Inside a 1,000 pF vacuum capacitor, this part is one of two interleaved spiral walls that store the charge, with 8 kV between them at test. Its lower edge, z = 0, is brazed into a vee groove that runs anticlockwise from radius 10 to 17.7 mm in seven turns, 1.1 mm apart, in a copper plate whose surface is at z = 0.6. The facing wall, 0.2 mm thick, hangs midway between the turns with its free edge at z = 2.3; the plate that carries it begins at z = 41.6 and must stay at least 1 mm away. The field pulls the first and last half turns from one side only, and 5,000 of each hand are needed a year.

The wall needs area, conductivity and a clean surface, so it is oxygen-free copper strip. One die parts the blanks for both hands; they are then coiled and electropolished, since a burr or particle would start an arc.

At 0.2 mm thick, the strip leaves 0.55 − 0.2 = 0.35 mm to the facing wall, or 23 kV/mm. A width of 40 mm ends 1.6 mm short of the opposite plate and overlaps by 37.7 mm. With 12 effective turns at a mean radius of 13.85 mm, that gives 997 pF.

The field pulls with 2.3 kPa. A full-height free end has no curvature beyond it to stiffen it and could be drawn across the gap. Both ends therefore slope down to a heel of 2 mm over half a turn, so the least supported strip is also the lowest.

The part in build123d (millimetres):

```python
"""Electrode."""

from itertools import pairwise
from build123d import *

STRIP = 0.2
STRIP_W = 40
HEEL = 2  # both ends slope down to this, as the field would pull a square corner across the gap
GAP = 0.35  # 23 kV/mm at the test voltage
TURNS = 7
SPIRAL_START = 10  # radius of the inner end
BASE_HAND = 1
PITCH = 2 * (STRIP + GAP)


def half_turns(offset=0):
    """The spiral as tangent half circles: where each leaves the x axis and where it meets it again."""
    return list(pairwise((-1) ** k * (SPIRAL_START + offset + k * PITCH / 2) for k in range(round(2 * TURNS) + 1)))


def spiral(turns, hand):
    """The line through those half turns: anticlockwise from the inner end if hand is 1, clockwise if -1."""
    with BuildLine() as path:
        for a, b in turns:
            ThreePointArc((a, 0), ((a + b) / 2, hand * (a - b) / 2), (b, 0))
    return path.wire()


hand = BASE_HAND

(first, *middle, last), rise = half_turns(), STRIP_W - HEEL
with BuildPart() as electrode:
    with BuildSketch(Plane.XZ), Locations((middle[0][0], STRIP_W / 2)):
        Rectangle(STRIP, STRIP_W)
    sweep(path=spiral(middle, hand))
    for (tip, top), way in ((first, hand), (reversed(last), -hand)):
        slope = Edge.make_helix(2 * rise, rise, abs(tip - top) / 2, lefthand=way < 0)
        with BuildSketch(Plane.XZ), Locations((tip, HEEL - STRIP_W / 2)):
            Rectangle(STRIP, STRIP_W)
        sweep(path=Plane(((tip + top) / 2, 0, 0), x_dir=(tip, 0, 0)) * slope, is_frenet=True)
    split(bisect_by=Plane.XY)

result = electrode.part
```
